The rear panel of an outdoor robot's shell carries its service controls. From the robot's middle (x rearward) and the ground, in mm: side panels end at x 330, where they are widest, ±200 at 398 high, and lean in above and below that. The deck's rim lies at x 359, 463 high. Brackets offer M5 nuts at ±88, on faces that lean forward by 30°, which the nuts' axes meet at x 379.6, 413.5 high; a stay to be glued on has its rear face at x 389, 76 wide, 325 to 352 high. Three 22 mm controls sit at 0 and ±42, 374 high; two more at ±30, 428 high, facing up and back; M12 ultrasonic sensors at ±60, 342 high. A battery 220 wide, its top at 309, is drawn out below. Sun, frost, rain and the push of a hand on a key or plug act on it. The robot is built 200 times a year.

At 200 a year a vacuum-formed panel needs only one cheap tool, where moulding would need a large two-sided one. ASA stands sun and frost, and is painted after routing. The skin is 3 mm.

The shape is a few flat facets: an upright rear face at x 392, just behind the stay, a shoulder that leans forward by 30° to match the brackets, and two slanted corners. The joint with the side panels lies right where the corners begin, so no wall runs along the direction of forming and the panel leaves its tool freely. A 1 mm seam remains there.

The controls sit on flat faces, so their washers seal. The upper two use the shoulder, where a standing person sees them.

Two screws hold the top, and the glued stay backs the lower edge against a push. That edge is at 320 over the middle 256 mm, which lets the battery pass, and drops to 280 at the corners. The top edge, at 457, tucks under the deck's rim.

CAD program (build123d, mm):

```python
"""Tail."""

import functools
import math
from build123d import *

once = functools.cache
CUT = Mode.SUBTRACT
CLEAR = {2: 2.4, 2.5: 2.9, 3: 3.4, 4: 4.5, 5: 5.5, 6: 6.6, 8: 9, 12: 12.3, 16: 16.3, 22: 22.3}
SKIN, SEAM = 3, 1
CREASE = [(-462, 0, 384), (-462, 55, 384), (-432, 132, 390), (-335, 200, 398), (330, 200, 398), (392, 128, 398), (392, 0, 398)]
SHOULDER_LEAN, FLANK_LEAN, CREASE_BEVELS = [45, 45, 36, 30, 40, 30], [24, 22, 20, 11, 8, 0], [1.5, 1.5, 1, 0.6]
NOSE_X, TAIL_X, CREASE_Y, CREASE_Z, TAIL_END = CREASE[3][0], CREASE[4][0], CREASE[3][1], CREASE[3][2], CREASE[5][0]
BROW_EDGE, BROW_LEAN = [(-445, 0, 347), (-445, 55, 347)], 60
CHIN = [(-424, 0, 270), (-424, 55, 270), (-416, 124, 270), (-352, 180, 270)]
JAW_LEAN = 22
JOWL_BEVEL = 0.6
DOOR_LEAN, DOOR_FRONT, DOOR_REAR = 3, [(-198, 200, 398), (-105, 193, 265), (-150, 174, 265)], [(128, 200, 398), (60, 193, 265), (120, 174, 265)]
EYE, EYE_FLOOR, EYE_DRAFT, EYE_RIM_R = [(68, 322), (88, 322), (110, 290), (86, 270)], -411, 42, 6
VISOR_BACK, VISOR_LEAN, VISOR_FLOOR, VISOR_SLOPE = [(-404, 0, 420), (-404, 75, 420), (-352, 174, 420)], [12, 12], [(-436, 0, 410), (-436, 55, 410)], 80
TAIL_TRIM, TRIM_R = [(0, 320), (128, 320), (150, 280), (206, 280), (206, 457), (0, 457)], 6
SHOULDER_SCREW_Z = 415
TAIL_SCREW_Y = 88
REAR_SONAR, SERVICE_Z, SERVICE_PITCH, RESCUE_AT = (60, 342), 374, 42, (30, 428)


def piece(make):
    """Builds a piece once, and labels it after its function."""
    @once
    @functools.wraps(make)
    def made():
        return labelled(make(), make.__name__[5:].replace("_", " ").capitalize())
    return made


def labelled(shape, name):
    shape.label = name
    return shape


def at(point, way=(0, 0, 1), x=None):
    return Plane(point, x_dir=x, z_dir=way).location


def pierce(places, d, reach=14):
    with Locations(*places):
        Cylinder(d / 2, reach, mode=CUT)


def block(size, centre, mode=Mode.ADD):
    with Locations(centre):
        Box(*size, mode=mode)


def whole(half):
    """A closed outline from the half that has a positive first coordinate; the half starts and ends on the middle."""
    return [*half[1:-1], *((-a, b) for a, b in half[-2:0:-1])]


def facet(a, b, lean):
    """The plane through the edge a-b of the right half. It leans inward above the edge (lean > 0) or below it (lean < 0)."""
    a, b = Vector(a), Vector(b)
    out = Vector(a.Y - b.Y, b.X - a.X, 0).normalized()
    normal = (b - a).cross(Vector(0, 0, math.copysign(1, lean)) - out * math.tan(math.radians(abs(lean))))
    return Plane(a, x_dir=b - a, z_dir=normal if normal.dot(out) > 0 else -normal)


def facet_through(a, b, c):
    normal = (Vector(b) - Vector(a)).cross(Vector(c) - Vector(a))
    return Plane(a, z_dir=normal if normal.Y > 0 else -normal)


def eased(a, b, depth):
    """The plane that takes so much off the edge between two others."""
    edge = a.intersect(b)
    return Plane(edge.position, z_dir=a.z_dir + b.z_dir).offset(-depth)


def flipped(plane):
    return Plane(plane.origin, z_dir=-plane.z_dir)


def left(plane):
    o, n = plane.origin, plane.z_dir
    return Plane((o.X, -o.Y, o.Z), z_dir=(n.X, -n.Y, n.Z))


def both(planes):
    return [*planes, *(left(p) for p in planes if abs(p.z_dir.Y) > 1e-6)]


def facets(points, leans):
    return [facet(a, b, lean) for a, b, lean in zip(points, points[1:], leans)]


def faceted(planes, inset=0):
    """A block trimmed to what lies behind all the planes."""
    with BuildPart() as part:
        block((1100, 600, 400), (0, 0, 350))
        for plane in planes:
            split(bisect_by=plane.offset(-inset), keep=Keep.BOTTOM)
    return part.part


def on_facet(plane, x=None, y=None, z=None):
    """The place on a facet that has two given coordinates, with its axis pointing out."""
    n, point = plane.z_dir, [x, y, z]
    free = point.index(None)
    point[free] = (n.dot(plane.origin) - n.dot(Vector(*(c or 0 for c in point)))) / [*n][free]
    return at(point, n, Vector(0, 0, 1).cross(n))


def pair(place):
    """A place on the right half, and its like on the left."""
    other = left(Plane(place))
    return [at(other.origin, other.z_dir, Vector(0, 0, 1).cross(other.z_dir)), place]


SHOULDER = facets(CREASE, SHOULDER_LEAN)
FLANK = facets(CREASE, [-lean for lean in FLANK_LEAN])
CHEEK = facets(CHIN, [0, 0, 0])
DOOR = facet(*CREASE[3:5], -DOOR_LEAN)
TAIL_SCREWS = pair(on_facet(SHOULDER[5], y=TAIL_SCREW_Y, z=SHOULDER_SCREW_Z))
REAR_SONARS = pair(at((TAIL_END, *REAR_SONAR), (1, 0, 0)))
SERVICE = [at((TAIL_END, k * SERVICE_PITCH, SERVICE_Z), (1, 0, 0)) for k in (1, 0, -1)]
RESCUE = pair(on_facet(SHOULDER[5], y=RESCUE_AT[0], z=RESCUE_AT[1]))  # reset button and brake release


@once
def body_skin(inset=0):
    """The black body as one solid; with an inset, the room inside it."""
    eye = [Vector(EYE_FLOOR, *p) for p in EYE]
    eye_walls = [Plane(a, z_dir=(b - a).cross(Vector(-1, 0, 0)).normalized() + Vector(math.tan(math.radians(EYE_DRAFT)), 0, 0)) for a, b in zip(eye, eye[1:] + eye[:1])]
    eye_walls.append(Plane.YZ.offset(EYE_FLOOR))
    bevels = [p.offset(-depth) for p, depth in zip(facets(CREASE, [10] * 4), CREASE_BEVELS)]
    jowl = facet((NOSE_X - 60, CREASE_Y - 2, CREASE_Z), CREASE[3], -FLANK_LEAN[3])  # draft
    door = [DOOR, facet_through(*DOOR_FRONT), facet_through(*DOOR_REAR)]
    with BuildPart() as skin:
        add(faceted(both([*SHOULDER, *CHEEK, *facets(CHIN[2:], [-JAW_LEAN]), jowl, eased(CHEEK[2], jowl, JOWL_BEVEL), *FLANK[3:], *bevels]), inset))
        add(faceted(both([*SHOULDER, *CHEEK, *door, *FLANK[4:], *bevels]), inset))
        add(faceted(eye_walls, -inset), mode=CUT)
        add(faceted([left(p) for p in eye_walls], -inset), mode=CUT)
        on_eye = [e for e in skin.edges() if any(abs(p.to_local_coords(e.center()).Z - inset) < 0.01 for p in both(eye_walls[:-1]))]
        fillet([e for e in on_eye if any(abs(p.to_local_coords(e.center()).Z + inset) < 0.01 for p in both(CHEEK[1:2])) and e.length > 30 and abs(e.center().Y) > EYE[1][0]], EYE_RIM_R - inset)
        add(faceted(both([*SHOULDER, *FLANK, *bevels, facet(*BROW_EDGE, -BROW_LEAN)]), inset))
        for back in both(facets(VISOR_BACK, VISOR_LEAN)):
            add(faceted([flipped(back), flipped(facet(*VISOR_FLOOR, VISOR_SLOPE))], -inset), mode=CUT)
    return skin.part


def trimmed(skin, plane, outline, reach):
    """The wall of a skin inside an outline, as the router leaves it."""
    with BuildSketch(plane) as trim:
        Polygon(*outline, align=None)
        fillet(trim.vertices(), TRIM_R)
    extrude(trim.sketch, abs(reach), dir=plane.z_dir * math.copysign(1, reach))
    add(skin(), mode=Mode.INTERSECT)
    add(skin(SKIN), mode=CUT)


@piece
def make_tail():
    with BuildPart() as tail:
        trimmed(body_skin, Plane.YZ.offset(TAIL_X + SEAM), whole(TAIL_TRIM), 80)
        pierce(TAIL_SCREWS, CLEAR[5])
        pierce(REAR_SONARS, CLEAR[12])
        pierce(SERVICE + RESCUE, CLEAR[22], 8)
    return tail.part


result = make_tail()
```
